Covers close both sides of the drive case in each link of a robot finger; one design should serve both.

From the joint's axis and the case's side face (x back along the link, mm):
- Case: 18 high, nose radius 9, rear end at 23.3, 13 bore round the joint. On the motor's side this bore is a recess in the gear, 0.7 deep from the case's side face, and a cup 11 across turns inside it. M1.6 threads at (5.2, ±7.2) and (-7.75, 0).
- Flanged bearing 5 x 8 x 2 on the axis, ending 2.1 out.
- A cheek of 6.7 radius turns 2.4 out.
- Another cheek's foot is screwed through the cover into M1.6 threads in the case at (21.8, ±6.2), sits 2.4 out and needs a stop at x 20.
- On one side a motor, 13.6 across at x 14.95, stands 2.2 out and shifts by 0.2. On the other lies a circuit board, with a screw head 1.2 out at (10.4, -6.1), needing much room.
- A flat cable passes beside the bearing. Its plug on the board, at (5.8, 0), stands 0.5 out and is held down by foam in the cover, 1.5 thick and squeezed by 0.4. Two more plugs, at (21.1, 1.8) and (21.1, -1.9), stand as high and must lie open with the cover on, until the foot covers them.
- Case 10.8 wide, link 20 at most.
- 1,000 a year.

The bearing has to sit true to the drive in the case, so the cover carries a pilot, 12.97 mm across and 0.6 mm high, that enters the 13 mm bore. Pilot and bearing seat are milled in one set-up, in 7075.

Outside, the cover has three levels. At the nose it is 2.1 mm thick, which leaves the turning cheek 0.3 mm. From x 7 a steep shoulder climbs to 4.6 mm, the full width allowed. At x 20 it drops to 2.4 mm, and that step is the stop which squares up the foot.

The thick part is hollowed 3.75 mm deep for the board, with a wall of 0.85 mm, and a round recess of 14.4 mm clears the motor. Having both lets one piece serve both sides. A window of 2 x 2.7 mm beside the bearing passes the cable. At the nose screw only 0.35 mm is left outside the hole, which I accept for the slim nose.

CAD program (build123d, mm):

```python
"""Link cover."""

from math import acos, atan2, cos, dist, pi, radians, sin, tan
from build123d import *

LINK_PITCH = 33
LINK_HALF = 10
NOSE_R = 9
NOSE_HALF = 7.5
CASE_HALF = 5.4
CHEEK_INSIDE = 7.8
LINK_REAR = 23.3
SHOULDER = 7
SHOULDER_ANGLE = 30
BULGE_END = 20
EDGE_CHAMFER = 0.9
SEAM = 0.15
LEAD_IN = 0.3
COVER_SCREWS = [(5.2, 7.2), (5.2, -7.2), (-7.75, 0)]
COVER_SCREW_SEAT = 0.9
HEAD_ROOM = 3.5
NOSE_T = NOSE_HALF - CASE_HALF
COVER_T = LINK_HALF - CASE_HALF
COVER_SHALLOW = 1.5
COVER_DEEP = 3.75
COVER_ROOM = (9.3, 19.2, 7.5)  # from, to and half height of the hollow in a cover
PILOT_H = 0.6
PILOT_WALL = 0.8
NOSE_WINDOW = (4.2, 6.2, -3.9, -1.2)  # from, to, bottom and top of the flex circuit's opening under the cheek's disc
PLUG_ROOM = (4.6, 7, 2.2)  # from, to and top of the blind pocket beside it, for the harness's plug and its clamp
NOSE_FOAM = (2, 3, 1.5)
FOAM_SQUEEZE = 0.4
REAR_NOTCH = (19.9, 4.2)  # start and half height of the opening under the cheek's foot
CUTTER_R = 0.8  # smallest inside corner
FOOT_SCREW = (11.2, 6.2)
FIT = 0.03  # play of a keyed or piloted fit
BOND = 0.02  # play of a reamed or turned fit that takes retaining compound
BEARING_D = 8
BEARING_W = 2
FLANGE_D = 9.2
FLANGE_T = 0.6
SEAT_D = BEARING_D + BOND
LINK_BORE = 13
LINK_MOTOR = (13.6, 8.3)
LINK_CENTRES = 14.95
LINK_BOARD_SCREW = (10.4, -6.1)
BOARD_T = 0.8
BOARD_RECESS = 0.9
MOTOR_SLIDE = 0.2  # each motor slides so far both ways in its slots, to tension its belt
FLEX_PLUG_H = 0.6  # a flex circuit's plug in its socket
PLUG_TOP = CASE_HALF - BOARD_RECESS + BOARD_T + FLEX_PLUG_H
THREADS = {1.6: (0.35, 1.8, 3, 1.6), 2: (0.4, 2.4, 3.8, 2), 2.5: (0.45, 2.9, 4.5, 2.5), 3: (0.5, 3.4, 5.5, 3), 6: (1, 6.6, 10, 6)}
PAN_HEADS = {1.6: (3.2, 1.3), 2: (4, 1.6)}
ON_FLOOR = (Align.CENTER, Align.CENTER, Align.MIN)
HANGING = (Align.CENTER, Align.CENTER, Align.MAX)
FLIP = Rot(180, 0, 0)


def end_edges(part, which):
    """The edges round the lowest (0) or highest (-1) face."""
    return part.faces().sort_by(Axis.Z)[which].edges()


def disc(d, z0, z1, at=((0, 0),), mode=Mode.ADD):
    with Locations([(x, y, z0) for x, y in at]):
        Cylinder(d / 2, z1 - z0, align=ON_FLOOR, mode=mode)


def bore(d, z0, z1, at=((0, 0),)):
    disc(d, z0, z1, at, Mode.SUBTRACT)


def pad(sketch, z0, z1, mode=Mode.ADD):
    extrude(Pos(0, 0, z0) * sketch, amount=z1 - z0, dir=(0, 0, 1), mode=mode)


def pocket(sketch, z0, z1):
    pad(sketch, z0, z1, Mode.SUBTRACT)


def drilled(d, depth, places):
    with Locations(places):
        Cylinder(d / 2, depth, align=HANGING, mode=Mode.SUBTRACT)


def lead_in(d, places, size=LEAD_IN):
    with Locations(places):
        Cone(d / 2, d / 2 + size, size, align=HANGING, mode=Mode.SUBTRACT)


def bearing_seat(sunk, places, d=SEAT_D, recess_d=FLANGE_D + 0.5):
    """The seat of a flanged bearing, under a recess for its flange."""
    drilled(recess_d, sunk, places)
    drilled(d, sunk + BEARING_W, places)
    lead_in(d, [at * Pos(0, 0, -sunk) for at in places])


def outline(rects=(), circles=(), corner=0, hollow=0):
    """Rectangles (x0, x1, y0, y1) and circles (x, y, r) as one sketch, its outer and inner corners rounded."""
    with BuildSketch() as s:
        for x0, x1, y0, y1 in rects:
            with Locations(((x0 + x1) / 2, (y0 + y1) / 2)):
                Rectangle(x1 - x0, y1 - y0)
        for x, y, r in circles:
            with Locations((x, y)):
                Circle(r)
    return rounded(s.sketch, corner, hollow)


def rounded(sketch, corner=0, hollow=0):
    """The sketch with a radius on each outer corner and another in each inner corner."""
    face = sketch.face()
    for radius, outer in ((corner, True), (hollow, False)):
        picked = []
        for v in face.vertices() if radius else []:
            at = Vector(v)
            ways = [e % t * (1 - 2 * t) for e in face.edges() for t in (0, 1) if (e @ t - at).length < 1e-5]
            between = ways[0] + ways[1]
            if between.length > 0.05 and face.is_inside(at + between.normalized() * 0.02) == outer:
                picked.append(v)
        if picked:
            face = face.fillet_2d(radius, picked)
    return Sketch([face])


def polygon(points, corner=0, hollow=0):
    with BuildSketch() as s:
        with BuildLine():
            Polyline(points, close=True)
        make_face()
    return rounded(s.sketch, corner, hollow)


def wrap(wheels):
    """What a band round the wheels (x, y, r) encloses, anticlockwise."""
    normals = [atan2(b[1] - a[1], b[0] - a[0]) - acos((a[2] - b[2]) / dist(a[:2], b[:2])) for a, b in zip(wheels, wheels[1:] + wheels[:1])]
    on = lambda wheel, angle: (wheel[0] + wheel[2] * cos(angle), wheel[1] + wheel[2] * sin(angle))
    with BuildSketch() as s:
        with BuildLine():
            for k, wheel in enumerate(wheels):
                sweep_angle = (normals[k] - normals[k - 1]) % (2 * pi)
                ThreePointArc(*(on(wheel, normals[k - 1] + sweep_angle * t) for t in (0, 0.5, 1)))
                Line(on(wheel, normals[k]), on(wheels[(k + 1) % len(wheels)], normals[k]))
        make_face()
    return s.sketch


def link_outline(rear):
    return outline([(0, rear, -NOSE_R, NOSE_R)], [(0, 0, NOSE_R)])


def foot_screws(x):
    return [(x, side * FOOT_SCREW[1]) for side in (-1, 1)]


def shoulder_top(thickness):
    return SHOULDER + (thickness - NOSE_T) * tan(radians(SHOULDER_ANGLE))


def cover_blank(rear, bulge_end, pilot_d, pilot_span, skirt=0):
    """A side cover on its inner face: thin at the nose, with a sloping shoulder up to the link's full width."""
    top = COVER_T - skirt
    with BuildPart() as p:
        pad(outline([(SHOULDER, bulge_end, -NOSE_R, NOSE_R)]), NOSE_T, top)
        chamfer(p.edges().filter_by(Axis.X).group_by(Axis.Z)[-1], EDGE_CHAMFER - skirt)
        if not skirt:
            chamfer(end_edges(p, -1).sort_by(Axis.X)[-1], 2 * SEAM)
        extrude(Plane.XZ * polygon([(SHOULDER, NOSE_T), (shoulder_top(top), top), (SHOULDER, top)]), amount=NOSE_R, both=True, mode=Mode.SUBTRACT)
        pad(link_outline(rear), 0, NOSE_T)
        for x, y in COVER_SCREWS:
            out = (x, 2 * y) if y else (2 * x, 0)
            pocket(wrap([(x, y, HEAD_ROOM / 2), (*out, HEAD_ROOM / 2)]), COVER_SCREW_SEAT, NOSE_T)
        bore(THREADS[1.6][1], 0, NOSE_T, COVER_SCREWS)
        # Pilot, bearing seat and the flex circuit's window
        with BuildSketch() as pilot:
            Circle((pilot_d - FIT) / 2)
            Circle(pilot_d / 2 - PILOT_WALL, mode=Mode.SUBTRACT)
            add(outline([(*pilot_span, -NOSE_R, NOSE_R)]), mode=Mode.INTERSECT)
        extrude(amount=-PILOT_H)
        bearing_seat(NOSE_T - BEARING_W + FLANGE_T, [FLIP])
        pocket(outline([NOSE_WINDOW], corner=CUTTER_R), 0, NOSE_T)
    return p.part


def flex_way(rear, top, depth):
    """A blind pocket in a cover's inner face, which opens into the window"""
    pocket(outline([(PLUG_ROOM[0], rear, NOSE_WINDOW[2] + 0.3, top)], corner=CUTTER_R), 0, depth)


def clamp_depth(under):
    """Of the pocket for the foam that presses on something at this height."""
    return under - CASE_HALF + NOSE_FOAM[2] - FOAM_SQUEEZE


(x0, x1, half), (notch, notch_half), thin = COVER_ROOM, REAR_NOTCH, CHEEK_INSIDE - CASE_HALF
with BuildPart() as p:
    add(cover_blank(LINK_REAR, BULGE_END, LINK_BORE, (-NOSE_R, 3)))
    pad(outline([(BULGE_END, LINK_REAR, -NOSE_R, NOSE_R)]), NOSE_T, thin)
    bore(THREADS[1.6][1], 0, COVER_T, foot_screws(LINK_PITCH - FOOT_SCREW[0]))
    # Room for the rotor on one side, and for the board's parts, screw and sockets on the other
    bore(LINK_MOTOR[0] + 4 * MOTOR_SLIDE, 0, thin + 0.1, [(LINK_CENTRES, 0)])
    pocket(outline([(x0, x1, -half, half)], corner=CUTTER_R), 0, COVER_DEEP)
    bore(PAN_HEADS[1.6][0] + 0.6, 0, COVER_SHALLOW, [LINK_BOARD_SCREW])
    pocket(outline([(notch, 2 * LINK_REAR, -notch_half, notch_half)], corner=CUTTER_R), 0, thin + 0.1)
    flex_way(*PLUG_ROOM[1:], clamp_depth(PLUG_TOP))

result = p.part
```
